This piston works in a servo cylinder of 100 mm bore that moves a simulator cabin. It joins the rod, slows the jack at both ends of its stroke and carries the position magnet. Heights are from its lower pressure face, positive toward the rod.

- A bronze sleeve, 94 mm in bore and 63 mm long, is bonded on and does the sliding. The pressure faces are 70 mm apart.
- The hollow rod is 70 mm in diameter, with an M48 × 2 thread 59 mm deep for a stud of 55 mm. Its end face sits at +146 mm. It is full of oil, so a 44 × 3 mm O-ring in the stud's thread relief seals the joint, inside a 50 mm counterbore of the rod, 5 mm deep.
- Over the last 76 mm of travel the piston must throttle oil in a 70 mm bore below and a 74 mm bore above.
- A 10 mm probe runs up the centre. Around it, from the lower end, go a 33 mm magnet and spacer, 13 mm together, then a guide of 25 × 30 mm.
- Trapped oil can reach 54 MPa and pull 192 kN on the rod joint.
- Yearly need: 120.

The rod joint decides the material. At the thread relief the section is 45 mm outside and 20 mm inside, or 1,276 mm², so 192 kN gives 150 MPa. Alloy steel 42CrMo4 takes that with a good margin, and every main feature is round, so it is turned from bar.

A 94 mm core carries the bronze sleeve against a 6 mm collar. The collar is 99.2 mm across, so steel never touches the bore.

Each end has a 76 mm spigot. Its clearance in the close bore shrinks from 0.25 mm a side near the tip to 0.1 mm after 40 mm, so braking builds up gradually; the first 4 mm taper more steeply to find the bore. The upper spigot is thicker than the rod, so the oil's way stays open until it enters.

The 20 mm central bore clears the probe. Stepped seats of 33.1 and 25.1 mm take magnet and guide from below, and two 8 mm holes let a pin spanner tighten the thread.

The model, in CadQuery:

```python
"""Piston."""

import math
import cadquery as cq


def tan(angle):
    return math.tan(math.radians(angle))


BOTH = (-1, 1)
CUSHION = 76
BORE = 100
RELIEF = 5  # width of thread reliefs
STUD_D = 48
STUD_LENGTH = 55
PISTON_LENGTH = 70
PISTON_PLAY = 0.8
PISTON_CORE = 94
PISTON_COLLAR = 6
SPIGOT_D = 70
SLEEVE_D = 74
CUSHION_GAPS = ((0, 1), (4, 0.25), (40, 0.1), (CUSHION, 0.1))  # from the tip, and the gap there
PROBE_WAY = 20
MAGNET_SEAT = 33.1
MAGNET_SINK = 13
GUIDE_SEAT = 25.1
GUIDE_LENGTH = 30
PIN_HOLE_D, PIN_HOLE_DEPTH, PIN_HOLE_POINT = 8, 10, 140
PISTON_HOLES = [(s * 25, 0, -CUSHION) for s in BOTH]  # for a pin spanner


def stud_profile(shoulder):
    end = shoulder + STUD_LENGTH
    relief_d = STUD_D - 3
    return [(STUD_D / 2 - 2, end), (STUD_D / 2, end - 2), (STUD_D / 2, shoulder + RELIEF),
            (relief_d / 2, shoulder + RELIEF), (relief_d / 2, shoulder)]


PISTON_SHOULDER = PISTON_LENGTH + CUSHION
PISTON_UPPER = [*stud_profile(PISTON_SHOULDER), *[(SLEEVE_D / 2 - gap, PISTON_SHOULDER - z) for z, gap in CUSHION_GAPS],
                (PISTON_CORE / 2 - 1, PISTON_LENGTH), (PISTON_CORE / 2, PISTON_LENGTH - 1), (PISTON_CORE / 2, PISTON_COLLAR), ((BORE - PISTON_PLAY) / 2, PISTON_COLLAR)]
PISTON_LOWER = [*[(SPIGOT_D / 2 - gap, z - CUSHION) for z, gap in CUSHION_GAPS], ((BORE - PISTON_PLAY) / 2 - 1, 0), ((BORE - PISTON_PLAY) / 2, 1)]
GUIDE_FOOT = MAGNET_SINK - CUSHION
PISTON_SEATS = [(MAGNET_SEAT / 2, -CUSHION), (MAGNET_SEAT / 2, GUIDE_FOOT), (GUIDE_SEAT / 2 + 0.5, GUIDE_FOOT), (GUIDE_SEAT / 2, GUIDE_FOOT + 0.5), (GUIDE_SEAT / 2, GUIDE_FOOT + GUIDE_LENGTH + 0.2)]

piston = (
    cq.Workplane("XZ")
    .polyline([(PROBE_WAY / 2, PISTON_SHOULDER + STUD_LENGTH), *PISTON_UPPER, *PISTON_LOWER[::-1], *PISTON_SEATS, (PROBE_WAY / 2, PISTON_SEATS[-1][1])])
    .close()
    .revolve(360, (0, 0, 0), (0, 1, 0))
)

pin_hole = [(0, 0), (PIN_HOLE_D / 2, 0), (PIN_HOLE_D / 2, PIN_HOLE_DEPTH),
            (0, PIN_HOLE_DEPTH + PIN_HOLE_D / 2 / tan(PIN_HOLE_POINT / 2))]
for at in PISTON_HOLES:
    piston = piston.cut(cq.Workplane("XZ", origin=at).polyline(pin_hole).close().revolve(360, (0, 0, 0), (0, 1, 0)))

result = piston
```
